Two copper islands feed the positive output of a rectifier, and this conductor takes their 200 A to an M8 screw. From the screw's axis, with x along the module and y away from the AC side, the islands span x = -23.5 to -8 and -43 to -27.5, both from y = -29 to -4.5; their solder ends 4.3 mm above the heat sink. Diodes stand on them, with upper contacts that end at y = -15.25 under straps 8 mm high. Negative conductors above the islands begin at y = -1.5, and AC conductors end at y = -31.4. Keep 2.5 mm from all of these. The deck, at 25.5 mm, is lowered over the part before the nut is fitted; the way out has its outer face at y = -11.5. Epoxy lies between 16 and 21.5 mm, with gel below it. Expect 100 N of upward pull and 80 K swings.

The islands lie to one side of the screw with diodes in the way, so the current crosses above them. A flat rail of 1.6 mm copper runs 2.5 mm over the straps, with its top at 12.1 mm, in the gel. Where the leg is slit from it, the rail is 15.3 mm wide, or 24.5 mm² for 200 A.

Two fingers, each 11.2 mm wide, run on from the rail, away from the AC side, then bend down and turn back beneath themselves. They end 2.5 mm short of the diodes' contacts, with about 65 mm² of solder each. Rail and fingers together give way as the housing expands.

The leg is bent up from the rail and narrows from 20.5 to 17.5 mm in the epoxy, which holds it at that shoulder. The tab, with a 9 mm hole, is folded over the nut last. A progressive die makes the whole piece from half-hard strip, plated with nickel.

The model, in CadQuery:

```python
"""Plus terminal."""

from math import hypot
import cadquery as cq

FIX_X = 93
FIX_Y = 48
BUSH_D = 8.5
BASE_T = 3
DOME_R = 4500
DECK_Z = 25.5
POLE_X, DC_Y, AC_Y = 25.5, 15.5, -16
DC_TAB = dict(width=20.5, neck=17.5, back=11.5, tip=10.3, hole=9)
AC_TAB = dict(width=18, neck=16, back=10.5, tip=10.5, hole=6.6)
TERMINAL_T = 1.6
TAB_R = 1
TAB_NOTCH = 3.3
FOLD_R = 1.6  # one thickness, the least for plated strip
BEND_R = 1.3
OUTLINE_R = 0.4
AC_ARM = 9
PLUS_FINGER = 11.2
ROOT_Z, SHOULDER_Z = 16.5, 20  # the neck's root and the shoulder, both in the epoxy
TILE_L = 37
TILE_W = 55
TILE_T = 0.63
TILE_PITCH = 37.5
FOIL_T = 0.3
MARGIN = 1.75
GAP = 2.5
MINUS_BAND_Y = 13.5
CHIP_T = 0.4
INNER_CHIP_Y = -5.75
ANODE = 12
BUFFER_T = 1
STRAP_T = 1
SOLDER, LAND = 0.1, 0.5  # a soldered joint's thickness (up to 0.3 under the substrates), and the free copper round a foot
COPPER_L, COPPER_W = TILE_L - 2 * MARGIN, TILE_W - 2 * MARGIN
DISH_Z = BASE_T - (hypot(FIX_X, FIX_Y) + BUSH_D) ** 2 / (8 * DOME_R)
FOIL_Z = DISH_Z + hypot(TILE_PITCH + COPPER_L, COPPER_W) ** 2 / (8 * DOME_R) + SOLDER
ISLAND_Z = FOIL_Z + FOIL_T + TILE_T
SOLDER_Z = ISLAND_Z + FOIL_T + SOLDER
CHIP_Z = BUFFER_T + SOLDER
ANODE_Z = CHIP_Z + CHIP_T + SOLDER
STACK = ANODE_Z + BUFFER_T + SOLDER
FOOT_Z = SOLDER_Z + TERMINAL_T / 2
TAB_Z = DECK_Z + TERMINAL_T


def leg_y(tab):
    return TERMINAL_T / 2 - tab["back"]


def strip(path, thickness, radius, left, right):
    """Strip bent square along a middle line of (y, z) corners, with an inside radius at each."""
    points = [cq.Vector((left + right) / 2, y, z) for y, z in path]
    ways = [(b - a).normalized() for a, b in zip(points, points[1:])]
    sides = [way.cross(cq.Vector(1, 0, 0)) * (thickness / 2) for way in ways]
    offsets = [sides[0], *[a + b for a, b in zip(sides, sides[1:])], sides[-1]]
    outline = [p + o for p, o in zip(points, offsets)] + [p - o for p, o in zip(points, offsets)][::-1]
    body = (
        cq.Workplane("YZ", origin=(left, 0, 0))
        .polyline([(p.y, p.z) for p in outline])
        .close()
        .extrude(right - left)
    )
    for corner, before, after in zip(points[1:-1], ways, ways[1:]):
        inward = (after - before) * (thickness / 2)
        body = body.edges(cq.selectors.NearestToPointSelector((corner + inward).toTuple())).fillet(radius)
        body = body.edges(cq.selectors.NearestToPointSelector((corner - inward).toTuple())).fillet(radius + thickness)
    return body


AC_LEG, DC_LEG = leg_y(AC_TAB), leg_y(DC_TAB)
RAIL_Z = SOLDER_Z + STACK + STRAP_T + GAP + TERMINAL_T / 2
RAIL_EDGE = (AC_Y + AC_LEG + AC_ARM + TERMINAL_T / 2 + GAP - DC_Y, RAIL_Z)
FINGER_X, FINGER_Y = (TILE_PITCH - COPPER_L) / 2 + LAND, MINUS_BAND_Y + LAND - GAP - TERMINAL_T / 2 - DC_Y
PLUS_BOW = [RAIL_EDGE, (FINGER_Y, RAIL_Z), (FINGER_Y, FOOT_Z), (INNER_CHIP_Y + ANODE / 2 + GAP - DC_Y, FOOT_Z)]
PLUS_STRIPS = [([RAIL_EDGE, (DC_LEG, RAIL_Z), (DC_LEG, SHOULDER_Z)], -DC_TAB["width"] / 2, DC_TAB["width"] / 2),
               ([RAIL_EDGE, (DC_LEG - BEND_R - TERMINAL_T, RAIL_Z)], -POLE_X - PLUS_FINGER, 0),
               *[(PLUS_BOW, x - POLE_X, x - POLE_X + PLUS_FINGER) for x in (FINGER_X, -FINGER_X - PLUS_FINGER)]]
tab = DC_TAB

y, z = leg_y(tab), TAB_Z - TERMINAL_T / 2
heel = TAB_NOTCH - tab["back"]
neck = [(heel, z), (y, z), (y, ROOT_Z)]

part = strip(neck, TERMINAL_T, FOLD_R, -tab["neck"] / 2, tab["neck"] / 2)
for path, left, right in PLUS_STRIPS:
    part = part.union(strip(path, TERMINAL_T, BEND_R, left, right))

# The outline's corners are the edges that run through the thickness
part = (
    part.edges("not |X")
    .filter(lambda edge: abs(edge.Length() - TERMINAL_T) < 0.001 and edge.Center().z < DECK_Z)
    .fillet(OUTLINE_R)
)

plate = (
    cq.Workplane("XY", origin=(0, (heel + tab["tip"]) / 2, DECK_Z))
    .rect(tab["width"], tab["tip"] - heel)
    .extrude(TERMINAL_T)
    .edges("|Z")
    .fillet(TAB_R)
    .faces(">Z")
    .workplane(origin=(0, 0, 0))
    .hole(tab["hole"])
)

result = part.union(plate)
```
